A robot's connector box needs its top, outer side and bottom closed, 300 times a year, against dust and splashes. The existing half is a wall 260 mm wide with two side cheeks. With x outward from the wall's mounting face, y from the middle to the left as one faces the outer side, and z above the floor, the cheeks end at x 143 and run from z 8 to 208. Their outer corners are rounded to 3 mm. A gasketed lid on the outer side has eight M6 screws, at y 0, z 23 and 193, and at y ±113, z 30, 108 and 186; its sockets reach inward within y ±60, z 49 to 135. So do the bushes of the sockets' screws, within y ±63, z 35.7 to 148.3, and an earth screw in a 12.5 mm bush at y -82, z 60. A 66 x 104 mm circuit board must pass in behind the lid. It hangs from the top on four M3 spacers, at ±18 in x and ±48 in y from x 90, y -62. Its two AA cells are changed from above, under a gasketed 92 x 110 mm hatch with M3 screws at ±30 and ±48 from the same point.

One strip of 3 mm DC01, laser-cut and folded twice, closes all three sides. Only its edges along the cheeks and the wall are left to weld, and DC01 folds and welds well.

It is 260 mm wide, 206 mm high and 145 mm deep, and lies over the cheeks' edges. Its front edges stop 1 mm short of the mounting face, which leaves a step for the weld. A bead easily stands out further than that and would hold the box off its seat, so it is ground flush with the face.

The outer side has a window of 200 x 148 mm. That passes the board, the sockets and the bushes, the lowest of these with 1.7 mm to spare, and leaves at least 23 mm of flat sheet all round for the gasket. Three millimetres hold only three turns of an M6 thread, so the lid's eight holes are 9.7 mm, for rivet bushes. The hatch's M3 screws get six turns and are tapped straight into the sheet.

The hatch opening is 70 x 82 mm, which leaves 11 and 14 mm of land. The spacers' screws pass through that land, so their holes are countersunk and the gasket lies flat over them.

The part in build123d (millimetres):

```python
"""Box shell. Here the mounting face lies at x -244 and outward is toward -x; y is from the middle and z above the floor."""

import math
from collections import namedtuple
from build123d import *

Cut = namedtuple("Cut", "kind frame d top bottom spots inner lead pitch", defaults=([(0, 0)], 0, 0, 0))
Bolts = namedtuple("Bolts", "size length seat face spots standard", defaults=([(0, 0)], "ISO4762"))
Sheet = namedtuple("Sheet", "thick plane section legs windows", defaults=({},))


def oblong(x0, x1, y0, y1, radius=0):
    return [(x0, y0, radius), (x1, y0, radius), (x1, y1, radius), (x0, y1, radius)]


def mirrored(half):
    """Points, followed by their mirror images across x = 0."""
    return [*half, *((-p[0], *p[1:]) for p in half[::-1] if p[0])]


def flipped(frame):
    return Plane(frame.origin, frame.x_dir, -frame.z_dir)


def tapped(bolts, frame=Plane.XY, through=0):
    way = math.copysign(1, bolts.seat - bolts.face)
    tip = bolts.seat - way * (bolts.length + math.ceil(1.5 * PITCH[bolts.size]))
    return Cut("tap through" if through else "tap", frame, bolts.size, bolts.face, bolts.face - way * through if through else tip, bolts.spots)


def countersunk(bolts, frame=Plane.XY):
    """Through a sheet whose underside is the frame."""
    return Cut("sink", frame, CLEARANCE[bolts.size], bolts.seat - bolts.face, 0, bolts.spots, lead=(SUNK_HEAD[bolts.size][0] - CLEARANCE[bolts.size]) / 2)


def bushed(bolts, frame):
    return Cut("drill", frame, RIVET_BUSH[bolts.size][0], bolts.face, bolts.face + math.copysign(SHEET, bolts.face - bolts.seat), bolts.spots)


def thread(cut):
    """Pitch and tap drill."""
    return (cut.pitch, cut.d - cut.pitch) if cut.pitch else (PITCH[cut.d], TAP_DRILL[cut.d])


UP = Plane.XY
ROLL = Plane.YZ
COVER = 2
SHEET = 3
PITCH = {3: 0.5, 4: 0.7, 5: 0.8, 6: 1, 8: 1.25, 10: 1.5, 12: 1.75, 16: 2}
TAP_DRILL = {3: 2.5, 4: 3.3, 5: 4.2, 6: 5, 8: 6.8, 10: 8.5, 12: 10.2, 16: 14}
CLEARANCE = {3: 3.4, 4: 4.5, 5: 5.5, 6: 6.6, 8: 9, 10: 11, 12: 13.5, 16: 17.5}
SUNK_HEAD = {3: (6.72, 2), 4: (8.96, 2.5)}  # ISO 10642: head, key
DRILL_POINT, JIG_DRILL_POINT = 140, 118
RIVET_BUSH = {4: (7, 9.5, 3.8), 6: (9.7, 12.5, 5.7)}
GASKET_FITTED = 2
NECK_FACE = -244
BOX_BACK, BOX_HALF, BOX_LOW, BOX_HIGH = -387, 130, 8, 208
HATCH_X = -334
HATCH_Y = -62
HATCH_OPENING = (70, 82)
SHELL_BACK, SHELL_TOP, BOX_WINDOW = BOX_BACK - SHEET, BOX_HIGH + SHEET, (100, 34, 182)  # half width, from, to
SHELL = Sheet(SHEET, UP, [(NECK_FACE - 1, SHELL_TOP), (SHELL_BACK, SHELL_TOP), (SHELL_BACK, BOX_LOW - SHEET), (NECK_FACE - 1, BOX_LOW - SHEET)], [(-BOX_HALF, BOX_HALF)] * 3,
              {0: [[(NECK_FACE - 1 - HATCH_X + x * HATCH_OPENING[0], HATCH_Y + y * HATCH_OPENING[1], r) for x, y, r in oblong(-0.5, 0.5, -0.5, 0.5, 3)]],
               1: [oblong(SHELL_TOP - BOX_WINDOW[2], SHELL_TOP - BOX_WINDOW[1], -BOX_WINDOW[0], BOX_WINDOW[0], 6)]})
LID_FACE = SHELL_BACK - GASKET_FITTED
LID_BACK = LID_FACE - SHEET
LID_BOLTS = Bolts(6, 16, LID_BACK, SHELL_BACK, mirrored([(0, 23), *((113, z) for z in (30, 108, 186)), (0, 193)]), "ISO7380")
HATCH_UNDER = SHELL_TOP + GASKET_FITTED
HATCH_BOLTS = Bolts(3, 8, HATCH_UNDER + COVER, SHELL_TOP, [(HATCH_X + a, HATCH_Y + b) for a, b in mirrored([(30, -48), (30, 48)])], "ISO7380")
BOARD_HOLES = mirrored([(18, -48), (18, 48)])
POST_BOLTS = Bolts(3, 8, SHELL_TOP, BOX_HIGH, [(HATCH_X + x, HATCH_Y - y) for x, y in BOARD_HOLES], "ISO10642")  # flush under the gasket


def path(points):
    """A closed outline as (start, middle of the arc or None, end); a third number rounds that corner."""
    corners = []
    for before, here, after in zip([points[-1], *points], points, [*points[1:], points[0]]):
        at = Vector(here[:2])
        a, b = (Vector(before[:2]) - at).normalized(), (Vector(after[:2]) - at).normalized()
        if len(here) < 3 or not here[2]:
            corners.append((at, None, at))
            continue
        half = math.acos(a.dot(b)) / 2
        back = here[2] / math.tan(half)
        corners.append((at + a * back, at + (a + b).normalized() * (here[2] / math.sin(half) - here[2]), at + b * back))
    runs = [run for this, following in zip(corners, [*corners[1:], corners[0]]) for run in (this, (this[2], None, following[0]))]
    return [run for run in runs if (run[2] - run[0]).length > 1e-6]


def drawn(runs, plane=UP):
    with BuildSketch(plane) as face:
        with BuildLine() as line:
            add([Edge.make_line(a, b) if middle is None else Edge.make_three_point_arc(a, middle, b) for a, middle, b in runs])
        make_face()
    return face.sketch


def sketch(points, plane=UP):
    return drawn(path(points), plane)


def spin(points, frame=UP, mode=Mode.ADD):
    """Revolves an outline of (radius, z) about the frame's z."""
    return revolve(sketch(points, Plane(frame.origin, frame.x_dir, -frame.y_dir)), Axis(frame.origin, frame.z_dir), mode=mode)


def slab(points, frame, start, end, draft=0, edge=0, mode=Mode.ADD):
    """Extrudes an outline from start to end along the frame's z, with draft, and rounds its far edge."""
    way = frame.z_dir * math.copysign(1, end - start)
    plane, points = (frame.offset(start), points) if end > start else (flipped(frame.offset(start)), [(p[0], -p[1], *p[2:]) for p in points])
    with BuildPart() as lump:
        extrude(sketch(points, plane), abs(end - start), taper=draft)
        if edge:
            fillet(lump.faces().sort_by(Axis((0, 0, 0), way))[-1].edges(), edge)
    add(lump.part, mode=mode)


def cut_outline(cut):
    """(radius, depth) of what a round cut takes away."""
    r, depth, lead = cut.d / 2, abs(cut.top - cut.bottom), cut.lead
    if cut.kind in ("tap", "ream"):
        core, past = (thread(cut)[1] / 2, 2 * thread(cut)[0]) if cut.kind == "tap" else (r - 0.1, 1)
        return [(0, 0), (r, 0), (r, depth), (core, depth), (core, depth + past), (0, depth + past + core / math.tan(math.radians(DRILL_POINT / 2)))]
    if cut.kind == "ream jig":
        return [(0, 0), (r, 0), (r, depth), (r - 0.1, depth), (0, depth + (r - 0.1) / math.tan(math.radians(JIG_DRILL_POINT / 2)))]
    if cut.kind in ("spigot", "spigot sunk", "back face", "channel"):
        return [(cut.inner / 2 - lead, 0), (r, 0), (r, depth), (cut.inner / 2, depth), (cut.inner / 2, lead)]
    return [(0, 0), (r + lead, 0), (r, lead), (r, depth), (0, depth)]


def machine(cuts):
    """Faces, seats, pockets, slots, holes and threads."""
    tools = []
    for cut in cuts:
        if cut.kind in ("flat", "recess"):
            tools.append(extrude(sketch(cut.spots, cut.frame.offset(cut.bottom)), cut.top - cut.bottom, mode=Mode.PRIVATE))
            continue
        if cut.kind == "slot":
            with BuildSketch(cut.frame.offset(cut.bottom)) as slot:
                SlotCenterToCenter(math.dist(*cut.spots), cut.d)
            tools.append(extrude(slot.sketch, cut.top - cut.bottom, mode=Mode.PRIVATE))
            continue
        way = math.copysign(1, cut.top - cut.bottom)
        tool = spin([(r, cut.top - way * depth) for r, depth in dict.fromkeys(cut_outline(cut))], mode=Mode.PRIVATE)
        tools += [cut.frame.location * Pos(*spot) * tool for spot in cut.spots]
    add(tools, mode=Mode.SUBTRACT)


def legs(sheet):
    """For each leg of a folded sheet: its plane, its outline between the bends, where it starts and ends, and the angle of the next bend."""
    ways = [Vector(b[0] - a[0], 0, b[1] - a[1]) for a, b in zip(sheet.section, sheet.section[1:])]
    angles = [0, *(math.degrees(math.atan2(b.cross(a).Y, a.dot(b))) for a, b in zip(ways, ways[1:])), 0]
    backs = [sheet.thick * (2 if a > 0 else 1) * math.tan(math.radians(abs(a) / 2)) for a in angles]
    found = []
    for k, (corner, way, leg) in enumerate(zip(sheet.section, ways, sheet.legs)):
        start, end = backs[k], way.length - backs[k + 1]
        points = oblong(start, end, *leg) if isinstance(leg, tuple) else [(min(max(p[0], start), end), *p[1:]) for p in leg]
        found.append((Plane((corner[0], 0, corner[1]), way, way.cross(Vector(0, 1, 0))), points, start, end, angles[k + 1]))
    return found


def bend_span(leg, following):
    edges = [[p[1] for p in points if abs(p[0] - u) < 1e-6] for points, u in ((leg[1], leg[3]), (following[1], following[2]))]
    return max(map(min, edges)), min(map(max, edges))


def folded(sheet):
    """Legs, windows and bends."""
    found = legs(sheet)
    for k, (plane, points, _, end, angle) in enumerate(found):
        slab(points, plane, 0, sheet.thick)
        for window in sheet.windows.get(k, []):
            slab(window, plane, 0, sheet.thick, mode=Mode.SUBTRACT)
        if angle:
            edge = sketch(oblong(*bend_span(found[k], found[k + 1]), 0, sheet.thick), Plane(plane.from_local_coords((end, 0, 0)), plane.y_dir, plane.x_dir))
            centre = plane.from_local_coords((end, 0, sheet.thick * (2 if angle > 0 else -1)))
            revolve(edge, Axis(centre, plane.y_dir * -angle), abs(angle))


SHELL_HOLES = [bushed(LID_BOLTS, ROLL), tapped(HATCH_BOLTS, through=SHEET), countersunk(POST_BOLTS, UP.offset(BOX_HIGH))]

with BuildPart() as shell:
    folded(SHELL)
    machine(SHELL_HOLES)

result = shell.part
```
